Two of these close the ends of a robot's elbow joint, so 800 a year. Each holds a taper bearing's outer ring in place and keeps the grease in.

Use the fork's outer face as datum. The bore behind it is 47 mm in diameter. The outer ring's back lies 8 mm inside, with a shim of 0.5 mm nominal on it, 37 × 47 mm, which is chosen at assembly to set the preload. In the middle, the joint's pin and nut, up to 32 mm across, come out as far as the datum face and turn. The fork has four M4 threads on a 58 mm circle.

The bearing pushes outward with about 2 kN. Grease is pumped in from behind the bearing, and the air must have a way out. Outside: paint, dust and weld spatter.

The cap is round and must press squarely on the shim, so I turn it from 6061-T6 bar, with flange and spigot in line. The spigot is 7.5 mm long: 8 mm less the shim. At 46.92 mm it slides into the 47 mm bore.

A 41 mm bore clears the turning nut and runs 2 mm into the flange, so pin and nut don't touch the end wall, which is 4 mm thick. The flange is 70 mm across and 6 mm thick.

Each M4 screw takes 2 / 4 = 0.5 kN. Its head sits in a counterbore that leaves 2.5 mm of metal; sheared round a 7 mm head, that sees about 9 MPa. The heads are nearly flush, so little spatter collects round them.

An M4 thread through the middle is the vent. It is opened while grease goes in, then closed with a set screw.

The part in FreeCAD (millimetres):

```python
"""Elbow cap."""

import math
import FreeCAD as App
import Part
from FreeCAD import Vector

UP = Vector(0, 0, 1)
CLEARANCE = {3: 3.4, 4: 4.5, 5: 5.5, 6: 6.6, 8: 9, 10: 11, 12: 13.5, 16: 18}
LEAD_IN = 0.6  # chamfer at the mouth of every seat


def ring(at, pcd, count, start=0):
    """The points of a bolt circle."""
    angles = [math.radians(start + i * 360 / count) for i in range(count)]
    return [at + Vector(pcd / 2 * math.cos(a), pcd / 2 * math.sin(a), 0) for a in angles]


FORK_OUT = 70
ELBOW_BEARING = (25, 47, 15, 11.5, 15)
ELBOW_CAP_D, ELBOW_CAP_PCD, CAP_T = 70, 58, 6
LUG_SIDE, ELBOW_SPACER_L = 36, 11
ELBOW_PIN_L = 2 * (LUG_SIDE + ELBOW_SPACER_L + ELBOW_BEARING[2])
SHIM_T = 0.5  # nominal; chosen at assembly for the bearings' preload
ELBOW_CAP_SPIGOT = FORK_OUT - ELBOW_PIN_L / 2 - SHIM_T
ELBOW_CAP = [(41, -ELBOW_CAP_SPIGOT), (46.92, -ELBOW_CAP_SPIGOT, LEAD_IN), (46.92, 0), (ELBOW_CAP_D, 0), (ELBOW_CAP_D, CAP_T, 1.5), (0, CAP_T), (0, 2), (41, 2)]


def turned(profile):
    """A turned profile, revolved about z."""
    corners = [Vector(p[0] / 2, 0, p[1]) for p in profile]
    points = []
    for i, p in enumerate(profile):
        corner = corners[i]
        if len(p) == 3:
            before = corners[i - 1] - corner
            after = corners[(i + 1) % len(corners)] - corner
            points.append(corner + before.normalize() * p[2])
            points.append(corner + after.normalize() * p[2])
        else:
            points.append(corner)
    half = Part.Face(Part.makePolygon(points + [points[0]]))
    return half.revolve(Vector(0, 0, 0), UP, 360)


def drill(at, d, depth):
    """A cutter for a through hole, from its mouth down."""
    return Part.makeCylinder(d / 2, depth + 0.5, at, -UP)


ELBOW_CAP_VENT = drill(Vector(0, 0, CAP_T), 4, 4)  # opened while grease is pumped in
ELBOW_CAP_BOLTS = []
for at in ring(Vector(0, 0, 2.5), ELBOW_CAP_PCD, 4, 45):
    ELBOW_CAP_BOLTS.append(drill(at, CLEARANCE[4], 2.5))
    ELBOW_CAP_BOLTS.append(Part.makeCylinder(7.5 / 2, CAP_T - 2.5, at, UP))  # counterbore

result = turned(ELBOW_CAP)
for cutter in ELBOW_CAP_BOLTS + [ELBOW_CAP_VENT]:
    result = result.cut(cutter)
result = result.removeSplitter()
Part.show(result)
```
